Crews plug the tether into the back of a pipe crawler with gloves on. The socket has to sit well behind the rear wall, past the tyres and tow eyes: at least 90 mm. Your part carries it there and brings its wires into the body.

The rear wall has a 44 mm bore, 5.5 mm deep, and six M3 threads on a 54 mm circle. Two tow eyes stand beside it; their 20 mm collars are centred 41.4 mm from the bore's axis. The socket has an M16 × 1.5 thread 15 mm long and a 20 mm flange with an O-ring beneath. In store, a cap with an M28 × 1 inside thread, 7.7 mm long, covers it.

The tether's pull goes to the eyes, so expect only knocks, say 150 N sideways at the end. Inside is gas at up to 1.5 bar; outside is sewage at 10 m. 200 a year.

Everything here is round and on one axis, so it is turned from 6061-T6, with six screw holes drilled afterwards.

The socket's seat stands 105.5 mm behind the wall, on the end of a threaded stub. That way the plug's nut is free all round for a gloved hand, and the same stub takes the storage cap.

The tube is 45 mm outside and 39 mm inside. A 150 N knock at the end gives 15.8 N m on a 3900 mm³ section, only about 4 MPa, so the 3 mm wall is ample. The end wall is 10.5 mm thick through the stub, which gives the socket's thread a long hold.

At the body, a spigot 5 mm long with an O-ring centres and seals the tube. The flange is 61 mm across, which leaves 0.9 mm to the collars of the tow eyes. Sewage may pit bare aluminium in time, and a pit under an O-ring lets gas out or sewage in. So the barrel is anodised all over, about 15 µm thick, and sealed, once its holes are drilled. The film adds about 0.015 mm to the spigot's diameter, out of 0.04 mm of play, and tightens the threads more, so spigot and threads are machined to come to size after it.

The model, in build123d:

```python
"""Tail barrel, anodised all over, 0.015 mm thick, and sealed: the sizes are those after it."""

import math
from build123d import *

CLEAR = {2: 2.4, 2.5: 2.9, 3: 3.4, 4: 4.5}
LEAD = 0.5  # lead-in chamfers
PLAY = 0.04  # comes off a spigot
RING_GROOVE = 2
RING_DEPTH = 1.15
BARREL_D = 45
BARREL_L = 99
BARREL_BORE, TAIL_FLANGE_D, TAIL_FLANGE_T, TAIL_PCD, TAIL_SPIGOT, TAIL_SPIGOT_L = 39, 61, 4, 54, 44, 5
STUB_THREAD = 28
STUB_L = 6.5
STUB_RELIEF = 1.6
STUB_ROOT = 13.2
PANEL_AT, SOCKET_SEAT = 95, BARREL_L + STUB_L  # the socket stands proud, so that a hand can tighten the plug
SOCKET_THREAD = 16


def bevel(a, b, size=LEAD):
    return a, b, chamfer, size


def blend(a, b, radius):
    return a, b, fillet, radius


def outline(corners):
    """A flat shape through corners that are sharp, bevelled or blended."""
    with BuildSketch() as flat:
        Polygon(*[corner[:2] for corner in corners], align=None)
        for a, b, finish, size in (corner for corner in corners if len(corner) > 2):
            finish(flat.vertices().sort_by_distance((a, b, 0))[0], size)
    return flat.sketch


def polar(radius, angle):
    return radius * math.cos(math.radians(angle)), radius * math.sin(math.radians(angle))


def bolt_circle(d, count, start=0, centre=(0, 0)):
    return [(centre[0] + a, centre[1] + b) for a, b in (polar(d / 2, start + k * 360 / count) for k in range(count))]


def level(axis, at):
    """The plane across an axis, whose own two coordinates are the piece's other two, in order."""
    return {"X": Plane.YZ.offset(at), "Y": Plane.XZ.offset(-at), "Z": Plane.XY.offset(at)}[axis]


def raise_(axis, start, end, shape, mode=Mode.ADD):
    extrude(level(axis, start) * shape, abs(end - start), dir=[(end - start) * (axis == name) for name in "XYZ"], mode=mode)


def sink(axis, start, end, shape):
    raise_(axis, start, end, shape, Mode.SUBTRACT)


def discs(d, spots=((0, 0),)):
    with BuildSketch() as flat:
        with Locations(*spots):
            Circle(d / 2)
    return flat.sketch


def holes(axis, start, end, d, spots=((0, 0),)):
    sink(axis, start, end, discs(d, spots))


def turned(corners, mode=Mode.ADD):
    revolve(Plane.XZ * outline(corners), Axis.Z, mode=mode)


def ring_groove(d, at, width=RING_GROOVE, depth=RING_DEPTH):
    """Corners of an O-ring groove in a spigot that enters a bore of d, in rising order."""
    r, root = (d - PLAY) / 2, d / 2 - depth
    return [(r, at - width / 2), (root, at - width / 2), (root, at + width / 2), (r, at + width / 2)]


TAIL_SCREWS = bolt_circle(TAIL_PCD, 6, 30)


def barrel_section(hole=SOCKET_THREAD):
    r, spigot, stub = BARREL_D / 2, (TAIL_SPIGOT - PLAY) / 2, STUB_THREAD / 2
    relief = [(STUB_ROOT, BARREL_L), (STUB_ROOT, BARREL_L + STUB_RELIEF), (stub, BARREL_L + STUB_RELIEF)]
    return [bevel(BARREL_BORE / 2, -TAIL_SPIGOT_L), bevel(spigot, -TAIL_SPIGOT_L), *ring_groove(TAIL_SPIGOT, -TAIL_SPIGOT_L / 2), (spigot, 0), (TAIL_FLANGE_D / 2, 0), bevel(TAIL_FLANGE_D / 2, TAIL_FLANGE_T),
            blend(r, TAIL_FLANGE_T, 1), bevel(r, BARREL_L, 1), *relief, bevel(stub, SOCKET_SEAT, 0.7), (hole / 2, SOCKET_SEAT), (hole / 2, PANEL_AT), (BARREL_BORE / 2, PANEL_AT)]


with BuildPart() as barrel:
    turned(barrel_section())
    holes("Z", 0, TAIL_FLANGE_T, CLEAR[3], TAIL_SCREWS)

result = barrel.part
```
